- Sets a pipette's volume by raising the plunger's upper stop 0.8 mm a turn, from 0.2 turn below zero to 21 turns.
- Datum: the top of a fixed plastic nut, M8 × 0.8, 10.1 mm long. Heights are upward.
- It is turned by a rod inside it with a 4.5 mm hexagon, which also slides 21 mm.
- The stop is a plug, M6 × 0.5 and 9 mm long, with an O-ring near its top. Its lower face stands at 21.7 mm at zero, and users adjust it from above.
- A counter wheel, 8.7 mm in bore, is driven by a 1.9 mm wide key at 18 to 22.8 mm, reaching in to 3.7 mm radius.
- A locking collet grips it at 28 to 30.5 mm.
- Both ends of travel need a positive stop.
- Spring load 6 N upward; stray twist 150 N mm. For 30,000 pipettes a year.

Threads inside and out, a socket and thin walls, all concentric, call for turning. Free-cutting brass takes fine threads well and runs smoothly in plastic.

- The screw is 60 mm long. Its lower part has the M8 × 0.8 thread, its upper part a plain 8.5 mm shank.
- The shank's shoulder meets the nut 0.2 turn below zero. At 21 turns it has risen 17 mm, still below the key, so the counter stays engaged.
- A circlip on the foot meets the nut's underside at 21 turns.
- A 12 mm hexagonal socket, 4.6 mm across flats, takes the rod. Above it the bore opens to 5.5 mm, so only a short length is broached.
- The top is tapped M6 × 0.5, with a smooth 6.1 mm bore for the O-ring.
- The keyway is 2 mm wide and cut only in the shank, so the thread stays whole.
- A fine knurl gives the collet its hold.

The thread relief, a ring of 6.9 over 5.5 mm, sees about 4 MPa at 150 N mm.

The part in CadQuery (millimetres):

```python
"""Volume screw. z = 0 is its lower end, which stands 28.3 mm below the nut's top at zero volume. The shank's shoulder meets the nut just below that setting. Only the shank has the keyway; its top has a fine straight knurl for the collet, drawn plain."""

import math

import cadquery as cq

LEAD = 0.8
LOW_STOP = -0.2
TOP_STOP = 21
SETTING = 5
LIFT = SETTING * LEAD
WALL = 2
SEAT_Z = 16.5
BOSS_H = 6.6
SPIGOT_H = 1.5
STOP_FLANGE = 2
STOP_DROP = 4.5
STOP_H = 9
PULL_T = 2
PULL_GAP = 0.8
CIRCLIP_D, CIRCLIP_GROOVE, CIRCLIP_T, CIRCLIP_Z, GROOVE_W = 7, 6.7, 0.8, 0.6, 0.9  # DIN 471
SCREW_D, SCREW_L, THREAD_D, RELIEF_D, RELIEF_L, SCREW_BORE, SOCKET_L, KEY_W, KEY_R = 8.5, 60, 8, 6.9, 2, 5.5, 12, 2, 3.6
PLUG_D = 6
PLUG_TAPPED = 11.5
BRAKE_BORE = 6.1
BRAKE_DEPTH = 5
HEX = 4.5
SOCKET = HEX + 0.1
STOP_Z = SEAT_Z - STOP_FLANGE
HOLDER_Z = STOP_Z - STOP_DROP
ZERO_Z = HOLDER_Z + STOP_H
CEILING_Z = ZERO_Z + TOP_STOP * LEAD + PULL_T + PULL_GAP + CIRCLIP_Z + CIRCLIP_T
PLATE_Z = CEILING_Z + WALL
WHEEL_Z = PLATE_Z + BOSS_H
NUT_TOP = WHEEL_Z + SPIGOT_H
PULL_Z = ZERO_Z + LIFT
HEX_Z = PULL_Z + PULL_T
SCREW_Z = HEX_Z + PULL_GAP
SHOULDER = NUT_TOP + (SETTING - LOW_STOP) * LEAD - SCREW_Z


def half_section(*points):
    """The face through (radius, z) points, to be revolved."""
    return cq.Workplane("XZ").polyline(points).close()


r, crest, end, start, relief = SCREW_D / 2, THREAD_D / 2, CIRCLIP_D / 2, CIRCLIP_Z + GROOVE_W, SHOULDER - RELIEF_L
screw = half_section(
    (SOCKET / 2, 0), (end, 0), (end, CIRCLIP_Z), (CIRCLIP_GROOVE / 2, CIRCLIP_Z), (CIRCLIP_GROOVE / 2, start), (end, start), (crest, start + 0.5),
    (crest, relief), (RELIEF_D / 2, relief), (RELIEF_D / 2, SHOULDER), (r, SHOULDER), (r, SCREW_L - 0.4), (r - 0.4, SCREW_L),
    (BRAKE_BORE / 2 + 0.25, SCREW_L), (BRAKE_BORE / 2, SCREW_L - 0.45), (BRAKE_BORE / 2, SCREW_L - BRAKE_DEPTH), (PLUG_D / 2, SCREW_L - BRAKE_DEPTH),
    (PLUG_D / 2, SCREW_L - PLUG_TAPPED), (SCREW_BORE / 2, SCREW_L - PLUG_TAPPED), (SCREW_BORE / 2, SOCKET_L), (SOCKET / 2, SOCKET_L - 0.27),
).revolve(360, (0, 0, 0), (0, 1, 0))

socket = cq.Workplane("XY").polygon(6, SOCKET / math.cos(math.pi / 6)).extrude(SOCKET_L)
keyway = cq.Workplane("XY", origin=(0, KEY_R + 1, SHOULDER)).box(KEY_W, 2, SCREW_L, centered=(True, True, False))

result = screw.cut(socket).cut(keyway)
```
